In a laser cabinet the laser source, weld control and wire feeder stand above the chiller. They need a level support between the side walls. Positions are (across, rearward) from the cabinet's centre.

- The side walls are 1.5 mm steel, 712 mm apart. Door and rear panel leave 952 mm between them.
- The units weigh 40, 7 and 9 kg.
- All screws are M5. Laser: (-204 and 264, -120 and 300). Control: (16 and 264, -340 and -220). Feeder: (-264 and -36, -340 and -220).
- Earth screws: (200, 390), (120, 390) and (-295, -340).
- Cables and hoses must pass in front and behind.
- The units stand at 640 mm height. The chiller's top is at 535 mm.
- 300 are needed a year.

The shelf is a single sheet with a 30 mm lip bent down at each side. The lips lie flat on the side walls and give long, easy welds, which a bare edge on 1.5 mm sheet would not.

Thickness follows from sag. With the 18 kg of its own level part the shelf carries about 730 N, taken as evenly spread, over 712 mm. In 4 mm S235 it sags under 4 mm even if its ends could turn freely, at about 30 MPa. A 2 mm sheet would sag eight times as much for the same load.

It is 820 mm deep, from -390 to 430. That leaves 85 mm behind the door and about 45 mm at the rear for cables and hoses.

Fifteen 6.4 mm holes take pressed-in M5 nuts, so every unit is screwed down from above. Holes and outline are laser cut before the two bends. The shelf is powder coated after welding. For that the nuts' threads are plugged, and on top a spot 15 mm across is masked round each of the three earth holes: the earth lugs must lie on bare steel, as powder coat insulates.

The part in build123d (millimetres):

```python
"""Shelf."""

import math
from collections import namedtuple
from build123d import *

Fold = namedtuple("Fold", "axis path thickness radius")  # bent sheet, lying to the left of its path


def grid(us, vs):
    return [(u, v) for u in us for v in vs]


def shifted(points, at, flip=1):
    return [(at[0] + flip * p[0], at[1] + p[1], *p[2:]) for p in points]


CABINET_W = 715
SKIN = 1.5
FLOOR_T = 4
SIDE_X = CABINET_W / 2
SHELF_Z = 640
SHELF = Fold("Y", [(SIDE_X - SKIN, SHELF_Z - 30), (SIDE_X - SKIN, SHELF_Z), (SKIN - SIDE_X, SHELF_Z), (SKIN - SIDE_X, SHELF_Z - 30)], FLOOR_T, 5)
Unit = namedtuple("Unit", "w d h at")
LASER = Unit(440, 480, 177, (30, 90))
CONTROL, FEEDER = Unit(220, 180, 130, (140, -280)), Unit(200, 180, 230, (-150, -280))
CLINCH_HOLE = 6.4
SHELF_EARTHS = [(200, 390), (120, 390), (-295, -340)]


def feet(unit):
    return shifted(grid((-unit.w / 2 - 14, unit.w / 2 + 14), (30 - unit.d / 2, unit.d / 2 - 30)), unit.at)


SHELF_NUTS = [*feet(CONTROL), *feet(FEEDER), *feet(LASER), *SHELF_EARTHS]


def point(axis, at, level):
    """The point at level along the axis; at gives its other two coordinates in the order x, y, z."""
    xyz = list(at[:2])
    xyz.insert("XYZ".index(axis[-1]), level)
    return Vector(*xyz)


def outward(side):
    return point(side, (0, 0), -1 if side[0] == "-" else 1)


def facing(side, level, at=(0, 0)):
    """A place whose z looks toward that side."""
    return Location(Plane(point(side, at, level), x_dir=(0, 1, 0) if side[-1] == "X" else (1, 0, 0), z_dir=outward(side)))


def outline(corners, place, inset=0):
    """A face bounded by lines and corner arcs, moved inward by inset; place puts (u, v) into space."""
    points = [Vector(c[0], c[1]) for c in corners]
    sense = math.copysign(1, sum(a.cross(b).Z for a, b in zip(points, points[1:] + points[:1])))
    bends = []
    for k, p in enumerate(points):
        come, go = (p - points[k - 1]).normalized(), (points[(k + 1) % len(points)] - p).normalized()
        turn = math.atan2(come.cross(go).Z, come.dot(go))
        p += Vector(0, 0, sense).cross(come + go) * (inset / (1 + come.dot(go)))
        r = corners[k][2] if len(corners[k]) > 2 else 0
        if r:
            r = max(r - math.copysign(1, turn * sense) * inset, r / 4)
            leg = r * math.tan(abs(turn) / 2)
            bends.append([p - come * leg, p + (go - come).normalized() * (math.hypot(r, leg) - r), p + go * leg])
        else:
            bends.append([p])
    bends = [[place((p.X, p.Y)) for p in bend] for bend in bends]
    edges = []
    for bend, after in zip(bends, bends[1:] + bends[:1]):
        if len(bend) > 1:
            edges.append(Edge.make_three_point_arc(*bend))
        if (after[0] - bend[-1]).length > 1e-6:
            edges.append(Edge.make_line(bend[-1], after[0]))
    return Face(Wire(edges))


def sketch(axis, level, corners, inset=0):
    return outline(corners, lambda p: point(axis, p, level), inset)


def prism(axis, start, end, corners, mode=Mode.ADD, inset=0):
    """Extrudes an outline along the axis."""
    return extrude(sketch(axis, min(start, end), corners, inset), abs(end - start), dir=outward(axis[-1]), mode=mode)


def rod(axis, d, start, end, points=((0, 0),), mode=Mode.ADD):
    """Cylinders along the axis."""
    discs = [Face(Wire.make_circle(d / 2, Plane(facing(axis[-1], min(start, end), p)))) for p in points]
    return extrude(discs, abs(end - start), dir=outward(axis[-1]), mode=mode)


def bore(axis, d, start, end, points=((0, 0),)):
    return rod(axis, d, start, end, points, Mode.SUBTRACT)


def fold_section(fold):
    """The outline of a bent sheet's edge."""
    path, t = [Vector(*p) for p in fold.path], fold.thickness
    ways = [(b - a).normalized() for a, b in zip(path, path[1:])]
    near, far = [], []
    for p, come, go in zip(path, ways[:1] + ways, ways + ways[-1:]):
        turn, q = come.cross(go).Z, p + Vector(0, 0, t / (1 + come.dot(go))).cross(come + go)
        radii = (0, 0) if abs(turn) < 1e-9 else (fold.radius + t, fold.radius) if turn > 0 else (fold.radius, fold.radius + t)
        near.append((p.X, p.Y, radii[0]))
        far.append((q.X, q.Y, radii[1]))
    return near + far[::-1]


def bent(fold, start, end):
    return prism(fold.axis, start, end, fold_section(fold))


with BuildPart() as shelf:
    bent(SHELF, -390, 430)
    bore("Z", CLINCH_HOLE, SHELF_Z - FLOOR_T, SHELF_Z, SHELF_NUTS)

result = shelf.part
```
